- Top panel of the open cage that carries a drone's battery.
- Datum: the cage's middle, at the level of its post tops.
- Posts: four, with M3 threads at ±108 mm lengthwise and ±71 mm across. The cage's walls end at ±115 and ±78 mm.
- Battery: 5 kg, its top 2 mm below the datum. It must stay in if the machine tips over, and it needs air.
- Battery plug: it hangs from the body above, 15 mm long and 35 wide, with its middle 109 mm to the rear. Its lower end is 0.3 mm above the post tops, and fingers guide it from the rear.
- Rain and dust.
- 400 a year; light weight matters.

A flat panel on four screws is enough here, so the work lies in its cut-outs. I take 2 mm phenolic laminate: about half the weight of aluminium sheet, not bothered by rain, and an insulator next to the battery's leads. A router cuts outline, holes and slots in one clamping, with no tool to pay for.

The outline is 230 x 156 mm with its corners cut off by 7 mm, and 3.4 mm holes sit over the posts. The plug would foul a plain panel, so the rear edge has a notch 18 mm deep and 44 wide. That leaves 4.5 mm round the plug in front and at both sides.

For air, slots of 5 mm run at 45°, 10.5 mm apart, so ribs of 5.5 mm stay between them. Bridges of 4.5 mm break the slots up, which keeps the ribs short and stiff if the pack falls on them. The slots stop 5 mm short of the notch.

The model, in build123d:

```python
"""Cage lid."""

import math
from build123d import *

CLEAR = {2.5: 2.9, 3: 3.4, 4: 4.5, 5: 5.3}  # clearance holes
CAGE_X = 115
CAGE_Y = 78
CAGE_CORNER = 7
CAGE_SHIFT = 6  # places the outline's wings, which the lid doesn't have
PANEL_T = 2
SLOT_W, SLOT_PITCH, SLOT_RUNS, SLOT_BRIDGE = 5, 10.5, (44, 20), 4.5
WING_Y = 127
WING_X = 64
DOOR_NOTCH = (44, 50)
LID_NOTCH = 18


def polar(r, degrees):
    return r * math.cos(math.radians(degrees)), r * math.sin(math.radians(degrees))


def flat(points, plane=Plane.XY):
    """A face through the points, on that plane."""
    return Face(Wire.make_polygon([plane.from_local_coords(p) for p in points]))


def both(width):
    return -width / 2, width / 2


def holes(d, spots):
    """Round holes in the open sketch."""
    with Locations(*spots):
        Circle(d / 2, mode=Mode.SUBTRACT)


def windows(rows, corner=5):
    for x, y, length, width in rows:
        with Locations((x, y)):
            RectangleRounded(length, width, corner, mode=Mode.SUBTRACT)


POST_X, POST_Y = CAGE_X - CAGE_CORNER, CAGE_Y - CAGE_CORNER
POST_SCREWS = tuple((a * POST_X, b * POST_Y) for a in (-1, 1) for b in (-1, 1))


def slot_pattern(x, y, avoid=()):
    """Centre lines of the slanted slots in that field, long and short in turn. avoid: boxes (x0, x1, y0, y1) that stay shut."""
    r, slots = SLOT_W / 2, []
    for row in range(-20, 21):
        cx, cy = (sum(v) / 2 + w for v, w in zip((x, y), polar(row * SLOT_PITCH, 135)))
        point = lambda t: (round(cx + t / math.sqrt(2), 1), round(cy + t / math.sqrt(2), 1))
        span = lambda x0, x1, y0, y1, k: (math.sqrt(2) * max(x0 + k - cx, y0 + k - cy), math.sqrt(2) * min(x1 - k - cx, y1 - k - cy))
        first, last = span(*x, *y, r)
        t = -300 + 29 * (row % 3)
        for k in range(20):
            run = SLOT_RUNS[k % 2]
            parts = [(max(t + r, first), min(t + run - r, last))]
            for lo, hi in (span(*box, -r) for box in avoid):
                if lo < hi:
                    parts = [p for a, b in parts for p in ((a, min(b, lo)), (max(a, hi), b))]
            slots += [(point(a), point(b)) for a, b in parts if b - a > 4]
            t += run + SLOT_BRIDGE
    return slots


def cut_slots(slots):
    """Slots in the open sketch."""
    add([Pos((a[0] + b[0]) / 2, (a[1] + b[1]) / 2) * SlotCenterToCenter(math.dist(a, b), SLOT_W, rotation=45, mode=Mode.PRIVATE) for a, b in slots], mode=Mode.SUBTRACT)


def cage_outline(wings=False):
    wing = [(x - CAGE_SHIFT, y) for x, y in ((WING_X + 26, CAGE_Y), (WING_X, WING_Y), (-WING_X, WING_Y), (-WING_X - 26, CAGE_Y)) if wings]
    half = [(CAGE_X, POST_Y), (POST_X, CAGE_Y), *wing, (-POST_X, CAGE_Y), (-CAGE_X, POST_Y)]
    return half + [(x, -y) for x, y in half[::-1]]


def lid_slots():
    return slot_pattern(both(2 * POST_X - 32), both(2 * POST_Y - 26))


with BuildPart() as lid:
    with BuildSketch():
        add(flat(cage_outline()))
        holes(CLEAR[3], POST_SCREWS)
        windows([(CAGE_X, 0, 2 * LID_NOTCH, DOOR_NOTCH[0])])  # for the battery's plug
        cut_slots(lid_slots())
    extrude(amount=PANEL_T)

result = lid.part
```
